Behind the two jaws of a prosthetic gripper, this part carries their axles and the drive. Places are (x, y) in mm from the wrist's centre, x toward the elbow. Its inner face meets the wrist's 10 mm tongue, with M4 threads at (-12, -5.5) and (-10, -15.5) and 3 mm dowels at (-8.5, -22) and (-7, -9.5). Three axles with 6 mm spigots, 1.8 mm long with a 0.3 mm lead-in and tapped M4, stand at (-56, 10.5), (-47, -49) and (-34.5, 9); the first brings 280 N. A 10 mm shaft bush sits at (-27, -7.1), and a 4 mm jaw stop at (-30.8, -31.4). A flat gear case lies on the outer face, with M3 threads at (-44.7, -22.7), (-24.5, -19.1) and (-22.6, 1). The jaws sweep over the inner face. A small switch with M2 screws at (-48.9, -2) and (-42.4, -2) sends its pins through, like the supply wires. 150 a year.

Many seats must agree in one piece, at 150 a year, so it is milled from 7075-T6 plate in two set-ups and anodised.

The thickness of 6 mm comes from the screw heads. The gear case lies flat on the outside, so the M4 heads there are sunk 4 mm, with 2 mm of metal left under them. The case's own M3 screws enter from the jaws' side, and their 3 mm heads are sunk 3.3 mm so that the jaws pass over. The lead-ins of seat and spigot, 0.3 mm each, leave 1.2 mm of the spigot's length in contact, so the worst axle presses on its seat with 280 / (6 x 1.2) = 39 MPa. 7075-T6 yields only at over 400 MPa.

Stop pin and dowels stand in blind seats 3.8 mm deep. The second dowel's seat is a slot, 0.6 mm longer than the pin and in line with the first, so small errors in spacing don't jam it. A slot 2.5 mm wide lets the switch's pins through, and a 4 mm hole with eased edges takes the supply wires.

The model, in FreeCAD:

```python
"""Rear plate."""

import math
import FreeCAD as App
import Part
from FreeCAD import Vector


def toward(point, length, angle):
    """The point that lies length away from point, at angle from +x."""
    return (point[0] + length * math.cos(math.radians(angle)), point[1] + length * math.sin(math.radians(angle)))


def heading(a, b):
    return math.degrees(math.atan2(b[1] - a[1], b[0] - a[0]))


def swung(point, pivot, angle):
    return toward(pivot, math.dist(point, pivot), heading(pivot, point) + angle)


FINGER_PIVOT, THUMB_PIVOT, LEVER_PIVOT = (-56, 10.5), (-47, -49), (-34.5, 9)
FRONT_SCREWS = [(-12, -5.5), (-17, -23)]
REAR_SCREWS, DOWELS, DOWEL_SLOT = [FRONT_SCREWS[0], (-10, -15.5)], [(-8.5, -22), (-7, -9.5)], 0.6  # the second dowel stands in a slot
THUMB_SWING = 24
LEAD_IN = 0.3
M2 = 2
M2_5 = 2.5
M3 = 3
M4 = 4
CLEAR = {M2_5: 2.9, M3: 3.4, M4: 4.5}  # clearance holes
GAP = 10
PLATE_T = 6
EAR_R = 7
PLATE_BACK = -3.7
SINK_D = 8
SINK_DEPTH = 4
HOLE_RIM = 0.5
SEAT_D = 6
PIN_SEAT_DEPTH = 3.8
PLATE_NOSE = [(*FINGER_PIVOT, EAR_R), (-47.5, 5.5, 15), (-87.5, -25.5, -35), (*THUMB_PIVOT, EAR_R), (PLATE_BACK - 1, -23.5, 1)]
REAR_PLATE = [(PLATE_BACK - 1, 18.5, 1), (-26, 77.5, -60), *PLATE_NOSE]
TAIL_AT, TAIL_R = (-27.5, -45), 4
STOP_PIN_D = 4
DOWEL_D = 3
STOP_PIN_AT = toward(swung(TAIL_AT, THUMB_PIVOT, THUMB_SWING), TAIL_R + STOP_PIN_D / 2, 90)
SPUR_MODULE = 0.8
PINION_TEETH = 14
SECTOR_TEETH = 102
MESH_WAY = 64.5
WORM_MODULE = 0.6
WORM_D = 9
WHEEL_TEETH = 34
SHAFT_BUSH_D = 10
DRIVE_WAY = -28.8
CASE_SCREWS = [(-8, -7.5), (8, 5.5), (0, 24)]
CASE_SINK_D = 6
CASE_SINK_DEPTH = 3.3
LEAD_HOLE_AT = (4, 30)
LEAD_HOLE_D = 4
SWITCH_AT = (-45.6, -2)
SWITCH_PITCH = 6.5
SWITCH_PIN_PITCH = 5.08
SWITCH_PIN_Y = -3.5
SWITCH_SLOT_W = 2.5


def runs(circles):
    """The straight run from each circle of an outline to the next, as (start, end, direction)."""
    found = []
    for a, b in zip(circles, circles[1:] + circles[:1]):
        way = heading(a, b) - math.degrees(math.asin(round((b[2] - a[2]) / math.dist(a[:2], b[:2]), 12)))
        found.append((toward(a, a[2], way - 90), toward(b, b[2], way - 90), way))
    return found


def outline(circles):
    """A face bounded by straight runs and the arcs between them."""
    straight = runs(circles)
    edges = []
    for circle, before, after in zip(circles, straight[-1:] + straight, straight):
        # a negative radius turns clockwise
        turn = (after[2] - before[2]) % math.copysign(360, circle[2])
        middle = toward(circle, circle[2], before[2] - 90 + turn / 2)
        edges.append(Part.Arc(Vector(*before[1]), Vector(*middle), Vector(*after[0])).toShape())
        edges.append(Part.LineSegment(Vector(*after[0]), Vector(*after[1])).toShape())
    return Part.Face(Part.Wire(edges))


def bore(d, start, end, first=LEAD_IN, last=LEAD_IN):
    """The room of a hole along z, with its lead-ins."""
    way = math.copysign(1, end - start)
    room = Part.makeCylinder(d / 2, abs(end - start), Vector(0, 0, min(start, end)))
    for z, rim, inward in ((start, first, way), (end, last, -way)):
        if rim:
            room = room.fuse(Part.makeCone(d / 2 + rim, d / 2, rim, Vector(0, 0, z), Vector(0, 0, inward)))
    return room


def gear_radii(module, teeth, shift, helix):
    """Root, pitch and tip radius."""
    pitch = module * teeth / 2 / math.cos(math.radians(helix))
    return pitch + module * (shift - 1.25), pitch, pitch + module * (shift + 1)


LEAD_ANGLE = math.degrees(math.asin(WORM_MODULE / WORM_D))
WHEEL = (WORM_MODULE, WHEEL_TEETH, 0, LEAD_ANGLE)
SHAFT_AT = toward(THUMB_PIVOT, SPUR_MODULE * (PINION_TEETH + SECTOR_TEETH) / 2, MESH_WAY)
WHEEL_AT = (0, WORM_D / 2 + gear_radii(*WHEEL)[1])
DRIVE = App.Placement(Vector(*toward(SHAFT_AT, -WHEEL_AT[1], DRIVE_WAY + 90)), App.Rotation(Vector(0, 0, 1), DRIVE_WAY))
SWITCH_SCREWS = [toward(SWITCH_AT, side * SWITCH_PITCH / 2, 0) for side in (-1, 1)]
SWITCH_SLOT = [(SWITCH_AT[0] + side * SWITCH_PIN_PITCH, SWITCH_AT[1] + SWITCH_PIN_Y) for side in (-1, 1)]


def on_plate(point):
    """A place of the drive's frame, in the gripper's."""
    place = DRIVE.multVec(Vector(*point))
    return place.x, place.y


PLATE_FACE = GAP / 2 + PLATE_T
JAW_PIVOTS = (FINGER_PIVOT, THUMB_PIVOT)
AXLES = (*JAW_PIVOTS, LEVER_PIVOT)
PLATE_SCREWS = {1: FRONT_SCREWS, -1: REAR_SCREWS}
SUNK_SCREWS = {1: (*FRONT_SCREWS, LEVER_PIVOT), -1: (*REAR_SCREWS, *AXLES)}


def dowel_slot():
    way = heading(*DOWELS)
    return outline([(*toward(DOWELS[1], side * DOWEL_SLOT / 2, way), DOWEL_D / 2) for side in (-1, 1)])


def cut_at(shape, tool, places):
    """The shape with the tool's room taken out at each place."""
    for at in places:
        shape = shape.cut(tool.translated(Vector(*at)))
    return shape


def plate(circles, side):
    """The plate with its screw holes and seats; side is -1 behind the jaws, as here, and would be 1 in front of them."""
    inner, outer = side * GAP / 2, side * PLATE_FACE
    part = outline(circles).translated(Vector(0, 0, inner)).extrude(Vector(0, 0, side * PLATE_T))
    for places, d in ((AXLES, SEAT_D), (PLATE_SCREWS[side], CLEAR[M4]), ([SHAFT_AT], SHAFT_BUSH_D)):
        part = cut_at(part, bore(d, inner, outer, last=0), places)
    part = cut_at(part, bore(SINK_D, outer - side * SINK_DEPTH, outer, 0, HOLE_RIM), SUNK_SCREWS[side])
    for at, d in ((STOP_PIN_AT, STOP_PIN_D), (DOWELS[0], DOWEL_D)):
        part = cut_at(part, bore(d, inner, inner + side * PIN_SEAT_DEPTH, last=0), [at])
    slot = dowel_slot().translated(Vector(0, 0, inner))
    return part.cut(slot.extrude(Vector(0, 0, side * PIN_SEAT_DEPTH)))


part = plate(REAR_PLATE, -1)
case_places = [on_plate(point) for point in CASE_SCREWS]
part = cut_at(part, bore(CLEAR[M3], -GAP / 2, -PLATE_FACE, 0, 0), case_places)
part = cut_at(part, bore(CASE_SINK_D, -GAP / 2, -GAP / 2 - CASE_SINK_DEPTH, 0, 0), case_places)
part = cut_at(part, bore(M2, -GAP / 2, -PLATE_FACE, 0, 0), SWITCH_SCREWS)
part = cut_at(part, bore(LEAD_HOLE_D, -GAP / 2, -PLATE_FACE, HOLE_RIM, HOLE_RIM), [on_plate(LEAD_HOLE_AT)])
part = part.cut(outline([(*end, SWITCH_SLOT_W / 2) for end in SWITCH_SLOT]).extrude(Vector(0, 0, -PLATE_FACE)))  # for the switch's pins

result = part.removeSplitter()
Part.show(result)
```
